- Seals the battery bay in the underside of a garden robot against hosing from below.
- Datum: centre of the bay's lid, which is 188 × 103 mm with 7 mm corners.
- The bay's opening is 150 × 72 mm with 4 mm corners, on the same centre.
- The lid lies in a recess whose wall stands about 0.6 mm outside the lid's edge and meets the seat in a 1.2 mm radius.
- Six collars on the lid, 7 mm across and 2 mm high, meet the seat and set the gap. They stand at (±85, ±26) and (0, ±42.5) mm.
- The lid is opened whenever the battery is changed; the seal must survive that.
- Wet grass, −20 °C in storage.
- Yearly need: 4,000.

The collars fix a gap of 2 mm, so the free choice is how to fill it. Closed-cell foam 3 mm thick is squeezed by a third. That follows small waves in two moulded faces with little force on the lid.

The gasket covers the whole land between bay and lid edge, at least 14 mm wide, instead of running as a narrow strip. That leaves foam all round each screw collar. The six 7 mm holes slip over the collars and hold the gasket in place, so it needs no glue and can be replaced by hand.

Its outside is 186.6 × 101.6 mm, 0.7 mm inside the lid's edge, which keeps it off the radius at the foot of the recess. The window is 151 × 73 mm, so no foam hangs into the bay. A flat piece like this is cut in one stroke on a steel-rule die.

The model, in build123d:

```python
"""Lid gasket."""

from math import cos, radians, tan
from build123d import *

SIDES = (1, -1)
UP = (0, 0, 1)
THIN_CORNER = 1.2
BAY_HALF = 75
BAY_Y = (32, 104)
LID_Y = sum(BAY_Y) / 2
LID_SCREWS = [(x, LID_Y + s * y) for s in SIDES for x, y in ((-85, 26), (0, 42.5), (85, 26))]
LID_SIZE = (188, 103)
LID_COLLAR_D = 7


def oblong(u0, u1, v0, v1, r=0):
    return [(u0, v0, r), (u1, v0, r), (u1, v1, r), (u0, v1, r)]


def moved_in(corners, inset):
    """The corners (u, v, radius) of an outline, anticlockwise and moved inward by inset."""
    corners = [(*c, 0)[:3] for c in corners]
    if sum(a[0] * b[1] - b[0] * a[1] for a, b in zip(corners, corners[1:] + corners[:1])) < 0:
        corners.reverse()
    spots, moved = [Vector(u, v) for u, v, _ in corners], []
    for k, (_, _, r) in enumerate(corners):
        come, go = (spots[k] - spots[k - 1]).normalized(), (spots[(k + 1) % len(spots)] - spots[k]).normalized()
        tip = spots[k] + Vector(UP).cross(come + go) * (inset / (1 + come.dot(go)))
        moved.append((tip.X, tip.Y, max(r - inset * (1 if come.cross(go).Z > 0 else -1), 0.4) if r else 0))
    return moved


def outline(corners, inset=0, w=0):
    """A closed wire at height w through corners (u, v, radius), moved inward by inset."""
    spots, bends = [Vector(u, v, w) for u, v, _ in moved_in(corners, 0)], []
    for k, (u, v, r) in enumerate(moved_in(corners, inset)):
        come, go = (spots[k] - spots[k - 1]).normalized(), (spots[(k + 1) % len(spots)] - spots[k]).normalized()
        tip, half = Vector(u, v, w), radians(come.get_angle(go)) / 2
        bends.append((tip - come * r * tan(half), tip + (go - come).normalized() * (r / cos(half) - r), tip + go * r * tan(half)) if r else (tip,))
    edges = []
    for bend, following in zip(bends, bends[1:] + bends[:1]):
        if len(bend) == 3:
            edges.append(Edge.make_three_point_arc(*bend))
        edges.append(Edge.make_line(bend[-1], following[0]))
    return Wire(edges)


def sketch(corners, on=Plane.XY, w=0, inset=0):
    return on * Face(outline(corners, inset, w))


def lid_plan(y=0):
    return oblong(-LID_SIZE[0] / 2, LID_SIZE[0] / 2, y - LID_SIZE[1] / 2, y + LID_SIZE[1] / 2, 7)


LID_GASKET = (moved_in(lid_plan(), THIN_CORNER - 0.5), oblong(-BAY_HALF - 0.5, BAY_HALF + 0.5, BAY_Y[0] - LID_Y - 0.5, BAY_Y[1] - LID_Y + 0.5, 4))
LID_GASKET_T = 3
LID_GASKET_HOLE_D = LID_COLLAR_D

with BuildPart() as part:
    extrude(sketch(LID_GASKET[0]), LID_GASKET_T)
    extrude(sketch(LID_GASKET[1]), LID_GASKET_T, mode=Mode.SUBTRACT)
    with Locations(*((x, y - LID_Y) for x, y in LID_SCREWS)):
        Hole(LID_GASKET_HOLE_D / 2)

result = part.part
```
